Background: a clean work chamber has a ceiling in three bays. This part is the front half of one bay's ceiling and carries an air filter.

Datum: the bay's centre line, the front rail's inner face, and the ceiling's underside.
- Front rail and both side rails start 60 mm above the underside. The side rails are 970 apart, at 1,030 pitch. At each end of the row of bays, a 1.5 mm sheet takes up the gap beside the tray.
- The rear half of the ceiling butts on 905 behind the front rail. Welded to this half and to the rear wall, it carries the rear edge.
- The filter unit, 875 x 875 and 26 kg, lies on top, centred 460 behind the front rail. It needs an 820 x 820 opening and four M5 screws on an 850 square.
- A 1.7 kg air screen hangs below on the same screws.
- A 78 wide strip will close the gap to the next bay from below. The gap's front end, under the side rail, must be closed too.
- No unfiltered air may leak in; alcohol and UV resistant.
- 30 a year.

The part must hang from a rail that starts 60 mm higher, carry 27.7 kg and leave no leak. I laser-cut it from 1.5 mm stainless 304 and fold it, which needs no tool of its own.

Flanges 75 high on the front and both sides lap the rails by 15 mm, the front one for welding, and stiffen the sheet around its large opening. The rear edge stays flat to butt against the other half. At 967 wide, the tray has 1.5 mm clearance to each side rail, just the room for the sheet at either end of the row.

The 820 opening leaves a 27.5 mm seat under each side of the filter. Four 5.5 mm holes take the common screws. Bare metal with screws only at its corners does not seal, and unfiltered air would leak in, so I bed the filter in an unbroken bead of neutral-cure silicone, which withstands alcohol and UV. It is laid on the seat just before the filter is set down, outside the screw holes, in the 9.75 mm between them and the filter's edge. Inside them, it would let air down through the holes. To change the filter, the bead is cut and a new one laid.

At the left end of the front flange an ear, 60 high, passes under the side rail. It bridges the 72 mm to the next tray's front flange, so one ear per tray closes every gap between trays, once its top edge and its free end are welded tight to the rails and to that flange. The folded corners are relieved for bending and then welded tight.

CAD program (CadQuery, mm):

```python
"""Front ceiling tray. x = 0 is the bay's centre line, y = 100 the front rail's inner face, and z = 0 the ceiling's underside.
An ear of its front flange passes under the side rail to the next tray; the corners are welded tight."""

import math

import cadquery as cq

CLEAR = {3: 3.4, 4: 4.5, 5: 5.5, 6: 6.6, 8: 9, 10: 11, 12: 13.5}
WIDTH, HEIGHT = 3190, 1900
SKIN = 2
STAND_OFF = 40
TUBE = 60
TOP_RAIL = 120
CEILING = 1718
LEFT_X = TUBE / 2
RIGHT_X = WIDTH - STAND_OFF - TUBE / 2
FRONT_Y = STAND_OFF + TUBE / 2
TOP_Z = HEIGHT - SKIN - TOP_RAIL / 2
INSIDE_Y = FRONT_Y + TUBE / 2
LINER_T = 1.5
TRAY_FLANGE = 75
FILTER_OPENING = (820, 820)
FILTER_SCREWS = (850, 850)
FILTER_Y = 560
TRAY_SEAM = 1005


def block(x0, x1, y0, y1, z0, z1):
    return cq.Workplane("XY", origin=(x0, y0, z0)).box(x1 - x0, y1 - y0, z1 - z0, centered=False)


def flange(a, b, height, t):
    """Folds a flange up from the edge a-b of a flat that lies to its left; the outer face stands 2 * t beyond the edge."""
    start, end = cq.Vector(*a), cq.Vector(*b)
    along = end - start
    outward = along.cross(cq.Vector(0, 0, 1))
    s = math.sqrt(0.5)
    return (
        cq.Workplane(cq.Plane(origin=end, xDir=outward, normal=along * -1))
        .moveTo(0, 0)
        .threePointArc((2 * t * s, 2 * t * (1 - s)), (2 * t, 2 * t))
        .lineTo(2 * t, height)
        .lineTo(t, height)
        .lineTo(t, 2 * t)
        .threePointArc((t * s, t * (2 - s)), (0, t))
        .close()
        .extrude(along.Length)
    )


POST_TOP = TOP_Z - TOP_RAIL / 2
ROOF_BAY = (RIGHT_X - LEFT_X) / 3
TRAY_WIDTH = ROOF_BAY - TUBE - 2 * LINER_T

# The flat ends where the bends begin; the corners are relieved
x1 = TRAY_WIDTH / 2 - 2 * LINER_T
y0 = INSIDE_Y + 2 * LINER_T
b, c = x1 - LINER_T, y0 + LINER_T

tray = (
    block(-x1, x1, y0, TRAY_SEAM, 0, LINER_T)
    .union(flange((-b, y0), (b, y0), TRAY_FLANGE, LINER_T))
    .union(flange((x1, c), (x1, TRAY_SEAM), TRAY_FLANGE, LINER_T))
    .union(flange((-x1, TRAY_SEAM), (-x1, c), TRAY_FLANGE, LINER_T))
)

opening = (
    cq.Workplane("XY", origin=(0, FILTER_Y, 0))
    .rect(*FILTER_OPENING)
    .extrude(20, both=True)
    .edges("|Z")
    .fillet(10)
)
screws = (
    cq.Workplane("XY", origin=(0, FILTER_Y, 0))
    .rect(*FILTER_SCREWS, forConstruction=True)
    .vertices()
    .circle(CLEAR[5] / 2)  # the filter's bead of silicone runs outside them
    .extrude(20, both=True)
)
tray = tray.cut(opening).cut(screws)

# Ear
for low, relief in ((0, 0), (2 * LINER_T, 3 * LINER_T)):
    half = (ROOF_BAY - TRAY_WIDTH) / 2 + relief
    tray = tray.union(
        block(-ROOF_BAY / 2 - half, -ROOF_BAY / 2 + half, INSIDE_Y, INSIDE_Y + LINER_T, low, POST_TOP - CEILING)
    )

result = tray
```
